A quadcopter's spray lance is a stainless water tube, 12 mm in diameter, inside a stiffening aluminium sleeve of 28 outside and 25 inside. Where the sleeve ends, the water tube goes on freely for another 1.3 m. We need the piece that closes the sleeve there and supports the tube in its middle.

In a 2.1 g pull-up the tube presses sideways on it with about 50 N. The tube must not rattle or slide in it, yet a mechanic has to be able to draw the tube out for replacement. The sleeve itself is never taken off. Past the sleeve's end there is open air on all sides; water and detergent run along the lance. 100 a year.

Everything here is round and on one axis, so I turn it from 6061-T6 bar; at 100 a year no tool is worth making.

A spigot, 24.7 in diameter and 12 long, goes into the sleeve's 25 bore. The 0.3 on the diameter is room for epoxy, since this joint stays closed. A band of 28 butts against the sleeve's end and runs on flush with it for 10 mm.

The bore is 12.1 through the full 42 mm, a close guide for the 12 mm tube. The length does not spread the 50 N, though: the long free end bends the tube, which then bears on the edge of the bore's mouth. A sharp edge would mark the tube there, so the bore is rounded by 0.5 at both mouths. An M4 hole through the band takes a set screw, which stops rattle and sliding and lets go with a hexagon key. It sits in the band because the wall is thickest there, about 8 mm.

Beyond the band the outside tapers to 15, which saves weight out on the lance and sheds water. Left dry, the 0.05 gap round the tube would still draw in water, and bare aluminium corrodes there against stainless steel and can seize the tube and the set screw. So the tube goes in with waterproof, copper-free anti-seize grease, which fills the gap and is renewed whenever the tube is changed. The set screw must not be greased, or it shakes loose: its thread is wiped clean and set with medium threadlocker, which also keeps the water out and still lets go with the key.

The model, in build123d:

```python
"""Lance cone."""

from build123d import *

BOND_GAP = 0.3
LEAD_IN = 0.5
SPIGOT_L = 12
SHEATH_D = 28
SHEATH_WALL = 1.5
CONE_BAND = 10
CONE_L = 30
CONE_TIP_D = 15
LANCE_HOLE = 12.1  # anti-seize grease fills the gap round the 12 mm tube
MOUTH_R = 0.5
CUT = Mode.SUBTRACT
BASE = (Align.CENTER, Align.CENTER, Align.MIN)


def at(point, way=(0, 0, 1), across=None):
    """A place whose z points along way."""
    return Location(Plane(origin=point, z_dir=way, x_dir=across))


def rod(d, start, end, mode=Mode.ADD):
    """A cylinder from one point to another; a bare number is a height on the z axis."""
    start, end = (Vector(0, 0, p) if isinstance(p, (int, float)) else Vector(p) for p in (start, end))
    with Locations(at(start, end - start)):
        Cylinder(d / 2, (end - start).length, align=BASE, mode=mode)


def bore(d, start, end):
    rod(d, start, end, CUT)


def outline(points, plane=Plane.XY, radius=0):
    """A closed sketch through the points, its corners rounded if a radius is given."""
    with BuildSketch(plane) as sketch:
        with BuildLine():
            Polyline(*points, close=True)
        make_face()
        if radius:
            fillet(sketch.vertices(), radius)
    return sketch.sketch


def turned(profile, mode=Mode.ADD):
    """A solid of revolution about z, from (radius, z) points."""
    revolve(outline(profile, Plane.XZ), Axis.Z, mode=mode)


SPIGOT_D = SHEATH_D - 2 * SHEATH_WALL - BOND_GAP


def cone_profile():
    r, spigot = SHEATH_D / 2, SPIGOT_D / 2
    return [(LANCE_HOLE / 2, -SPIGOT_L), (spigot - LEAD_IN, -SPIGOT_L), (spigot, LEAD_IN - SPIGOT_L), (spigot, 0), (r, 0), (r, CONE_BAND), (CONE_TIP_D / 2, CONE_L), (LANCE_HOLE / 2, CONE_L)]


with BuildPart() as cone:
    turned(cone_profile())
    fillet(cone.edges().filter_by(GeomType.CIRCLE).sort_by(SortBy.RADIUS)[:2], MOUTH_R)  # the bore's two mouths, where the bent tube bears
    bore(4, (0, 0, CONE_BAND / 2), (0, -SHEATH_D, CONE_BAND / 2))

result = cone.part
```
